Heavy cables pull and push on a battery pack's output terminals, and the panel around them is too soft to resist. Two struts lead the force back to a steel end plate; this is one of them.

- Datum: an M5 stud on the end plate's upright front face.
- Far end: a horizontal steel flange with an M4 thread, its top face 26 mm above the stud, the thread 56.8 mm in front of the end plate.
- Force: up to 190 N, forward or backward, at the far end.
- The frame's tolerances must be taken up: 3 mm each way front to back, and 0.75 mm in height.
- Live metal lies in the space from 20 mm in front of the end plate, up to 19 mm above the stud. As far as 28 mm in front it is only bolt heads, up to 14.3 mm above the stud. All of it moves with the far end. Keep 3 mm away from it.
- The M4 screw is removed for service, from above.
- Indoor use, 400 a year.

The far end lies higher than the stud, so the force bends the strut as well as pulling it. Taken as a cantilever, the moment at the stud is 190 N x 27.5 mm = 5,225 N mm. A strip 20 x 3 mm with a 6.6 mm hole then bears about 260 MPa. That calls for S355, which yields at 355 MPa.

The strip is cut by laser, folded twice, tumbled and zinc plated. The bend radius equals the thickness, so the cold-forming grade S355MC is ordered.

One end lies flat on the end plate and the other on the flange. The 25 degree slope between them passes just over 3 mm from the corner of the live space. The frame's tolerance can bring that corner 3 mm nearer, which leaves 2 mm, but no metal reaches into it: the bolt heads stay 6 mm away, and the rest 5 mm.

The 6.6 mm hole on the M5 stud gives 0.8 mm of play in height. The slot for the M4 screw is 10 mm long and gives 3 mm each way. It runs in the direction of the force, so the screw has to hold by friction: about 1.3 kN of clamping at a coefficient of 0.15. That grip is to be tested.

The model, in CadQuery:

```python
"""Stay. Origin on its stud, on the end plate; its slotted end lies on the steel flange in front"""

from math import radians, tan
import cadquery as cq

CLEAR = {3: 3.4, 4: 4.5, 5: 5.5, 6: 6.6, 8: 9, 10: 11}
CELLS = 8
CELL_T = 71.7
CELL_GAP = 1  # foam between two battery cells
CELL_PITCH = CELL_T + CELL_GAP
STACK_L = CELLS * CELL_PITCH - CELL_GAP
LINER_T = 1
LINER_SQUEEZE = 0.1  # what the rubber liner behind the end plate gives when clamped
SHIM_T = 1
PRESS_T = 8
PLATE_T = 3
PLATE_Y = STACK_L / 2 + SHIM_T + LINER_T - LINER_SQUEEZE + PRESS_T
PANEL_T = 2
PANEL_Y = -377
PANEL_BACK = PANEL_Y + PANEL_T
TERMINAL_Z = 432
BRACE_RISE = 21
STAY_T = 3
STAY_W = 20
STAY_R = 3
STAY_KNEE, STAY_SLOPE = 27, 25  # from the end plate; degrees
STAY_END, STAY_SLOT_L, STAY_SCREW_DEPTH = 9, 10, 15  # how far it reaches past stud and screw; the slot takes up the frame's play
STAY_STUD_Z = 427
STAY_SPAN = -PLATE_Y - PLATE_T - PANEL_BACK - STAY_SCREW_DEPTH
STAY_RISE = TERMINAL_Z + BRACE_RISE - STAY_STUD_Z
STAY_LINE = [(-STAY_T / 2, -STAY_END), (-STAY_T / 2, STAY_RISE + STAY_T / 2 - (STAY_KNEE - STAY_T / 2) * tan(radians(STAY_SLOPE))),
             (-STAY_KNEE, STAY_RISE + STAY_T / 2), (-STAY_SPAN - STAY_END, STAY_RISE + STAY_T / 2)]

# sharp corners of the sheet's two faces, either side of its middle line
low_miter = STAY_T / 2 * tan(radians(90 - STAY_SLOPE) / 2)
high_miter = STAY_T / 2 * tan(radians(STAY_SLOPE) / 2)
outside = [(0, -STAY_END), (0, STAY_LINE[1][1] + low_miter),
           (-STAY_KNEE + high_miter, STAY_RISE + STAY_T), (-STAY_SPAN - STAY_END, STAY_RISE + STAY_T)]
inside = [(-STAY_T, -STAY_END), (-STAY_T, STAY_LINE[1][1] - low_miter),
          (-STAY_KNEE - high_miter, STAY_RISE), (-STAY_SPAN - STAY_END, STAY_RISE)]

stay = cq.Workplane("YZ").polyline(outside + inside[::-1]).close().extrude(STAY_W / 2, both=True)
for corners, radius in ((outside, 2 * STAY_T), (inside, STAY_T)):
    for y, z in corners[1:3]:
        stay = stay.edges(cq.selectors.NearestToPointSelector((0, y, z))).fillet(radius)
stay = stay.edges("(|Z and <Y) or (|Y and <Z)").fillet(STAY_R)

# its play takes up the frame's tolerance in height
stud_hole = cq.Workplane("XZ").circle(CLEAR[6] / 2).extrude(STAY_T)
slot = (
    cq.Workplane("XY", origin=(0, -STAY_SPAN, STAY_RISE))
    .slot2D(STAY_SLOT_L, CLEAR[4], 90)
    .extrude(STAY_T)
)

result = stay.cut(stud_hole).cut(slot)
```
